Can you do the block that joins a ball nut to the camera carriage on our measuring machine? Measure everything from the screw's axis. The granite beam's face is 34 mm behind it, and the carriage's flat seat is 36 mm in front, at the bottom of a channel 102 mm wide. The carriage is bolted on from the front, with M6.

The nut has a 39 mm body, 47 mm long over all. Its flange is 62 mm across and 10 mm thick, with 46 mm flats toward the granite and the carriage, and four M5 screws on a 50 mm circle, 30 degrees to either side of the flange's long centre line. The flange faces the motor. A grease nipple stands 10 mm out of that side, 25 mm from the axis toward the buffers.

At each end of travel a rubber buffer, 16 mm across and 24 mm long with an M5 stud, rides on this block, 40 mm to one side of the axis. It needs its full length to work in. Peak thrust is 1050 N, and a crash brings about 1.5 kN on one buffer. Yearly need: 40.

The buffers decide the layout. If the flange sat on the end face, it and its screw heads would stand 15 mm out beside a 24 mm buffer and eat most of its stroke. So I sink the flange in a notch 64 mm wide and 15 mm deep, which brings the screw heads level with the end.

Behind the notch the nut's body is 37 mm long, so the block is 15 + 37 = 52 mm long. At 50 mm the body would stand 2 mm out at the end away from the motor, and leave that buffer 22 mm of the 24 mm it needs. Those 2 mm are added at that end, so the stop that this buffer meets must move out by as much. I ask its designer to set it, and its threads in the granite beam, 2 mm further out; until then the buffer touches 2 mm before the end of travel.

The grease nipple would stand 5 mm past the motor's end, and leave the buffer there 19 mm. So it comes out after greasing, and a plug closes its hole flush with the flange. With that, nothing stands out beside either buffer, and both have their full 24 mm.

The block is milled from 6061-T6 and anodised. It is 52 mm long, 96 mm wide and 64 mm high. That leaves 3 mm to each side of the channel and 6 mm to the granite. The nut's bore is 39.04 mm wide and 37 mm long. Bore, nut face and carriage seat are cut in one set-up, so the nut lies parallel to the carriage. That doesn't take up the height errors of the rails, the carriage and the screw's bearings, and the bore gives the nut only 0.02 mm to each side. So the seat is shimmed or skimmed to fit at assembly, with the screw in its bearings, before the M6 screws are tightened; otherwise the carriage would force the nut sideways.

Four M6 threads in the seat lie 28 x 80 mm apart, outside the bore and the notch. Their pattern sits 1 mm nearer the motor than the block's middle, to meet the carriage's holes. The wide spacing takes the crash couple, 1.5 kN x 40 mm = 60 N m. Each end has an M5 thread for its buffer.

The model, in FreeCAD:

```python
"""X nut housing. The origin lies on the granite beam's face, 34 mm behind the screw's axis, midway along the block. X points to the motor, Y to the buffers' side and Z to the carriage."""

import math
import FreeCAD as App
import Part
from FreeCAD import Vector

CHANNEL_TOP = 70
POCKET_FLOOR = 80
PITCH = {2: 0.4, 3: 0.5, 4: 0.7, 5: 0.8, 6: 1, 8: 1.25, 10: 1.5, 12: 1.75, 16: 2, 20: 2.5, 24: 3}
PILOT_PLAY = 0.04

nut_d, flange_d, flange_t, circle, nut_screw = 39, 62, 10, 50, 5
nut_holes = (-30, 30)  # their angles from each end of the flange
height = 34  # of the screw's axis
length, top = 52, CHANNEL_TOP  # as long as its notch and the nut's body
width = 96
buffer_stud, buffer_y = 5, 40
# Width and depth of the recess that takes the nut's flange and its screws, which leaves the buffers their stroke.
notch = (flange_d + 2, flange_t + nut_screw)

UP = Vector(0, 0, 1)
RIGHT = Vector(1, 0, 0)
SIDES = (1, -1)


def grid(dx, dy, x, z):
    return [Vector(x + a * dx / 2, b * dy / 2, z) for a in SIDES for b in SIDES]


def bolt_circle(circle, x, z, angles=(-45, 45)):
    """Points about the X axis, at the height z."""
    return [Vector(x, s * circle / 2 * math.cos(math.radians(angle)), z + circle / 2 * math.sin(math.radians(angle))) for s in SIDES for angle in angles]


def thread_depth(size, length, grip):
    return math.ceil(length - grip + 2 * PITCH[size])


def tapped(size, length, grip, seats, way):
    """Their tapped holes: blind and drilled three pitches deeper. Each seat is where a head bears, and way points toward the head; grip is the thickness clamped."""
    depth = thread_depth(size, length, grip)
    core = math.floor((size - PITCH[size]) * 10 + 0.5) / 10
    holes = []
    for seat in seats:
        mouth = seat - way * grip
        holes.append(Part.makeCylinder(size / 2, depth, mouth, -way))
        holes.append(Part.makeCylinder(core / 2, depth + 3 * PITCH[size], mouth, -way))
    return holes


def bore(shape, d, mouth, end, z, lead=0.5):
    """A seat along X, with a lead-in at its mouth."""
    way = RIGHT if end > mouth else -RIGHT
    at = Vector(mouth, 0, z)
    shape = shape.cut(Part.makeCylinder(d / 2, abs(end - mouth), at, way))
    return shape.cut(Part.makeCone(d / 2 + lead, d / 2, lead, at, way))


def housing_outline(x):
    """A flat shape: its upper corners are sharp, the lower ones are rounded."""
    half, low, r = width / 2, 6, 3
    k = r * (1 - math.sqrt(0.5))

    def p(y, z):
        return Vector(x, y, z)

    edges = [
        Part.LineSegment(p(-half, top), p(-half, low + r)),
        Part.Arc(p(-half, low + r), p(-half + k, low + k), p(-half + r, low)),
        Part.LineSegment(p(-half + r, low), p(half - r, low)),
        Part.Arc(p(half - r, low), p(half - k, low + k), p(half, low + r)),
        Part.LineSegment(p(half, low + r), p(half, top)),
        Part.LineSegment(p(half, top), p(-half, top)),
    ]
    return Part.Face(Part.Wire([e.toShape() for e in edges]))


def nut_housing():
    end = length / 2
    floor = end - notch[1]
    housing = housing_outline(-end).extrude(Vector(length, 0, 0))

    # The notch and the bore for a ball nut.
    housing = housing.cut(Part.makeBox(notch[1], notch[0], top, Vector(floor, -notch[0] / 2, 0)))
    housing = bore(housing, nut_d + PILOT_PLAY, floor, -end, height)

    # nut screws
    holes = tapped(nut_screw, flange_t + 2 * nut_screw, flange_t, bolt_circle(circle, floor + flange_t, height, nut_holes), RIGHT)
    # The carriage's holes lie 1 nearer the motor than the X housing's middle.
    grip = POCKET_FLOOR - CHANNEL_TOP
    holes += tapped(6, 20, grip, grid(28, 80, 1, top + grip), UP)
    # buffer studs
    for s in (-1, 1):
        holes += tapped(buffer_stud, 10, 0, [Vector(s * end, buffer_y, height)], RIGHT * s)

    for hole in holes:
        housing = housing.cut(hole)
    return housing.removeSplitter()


result = nut_housing()
Part.show(result)
```
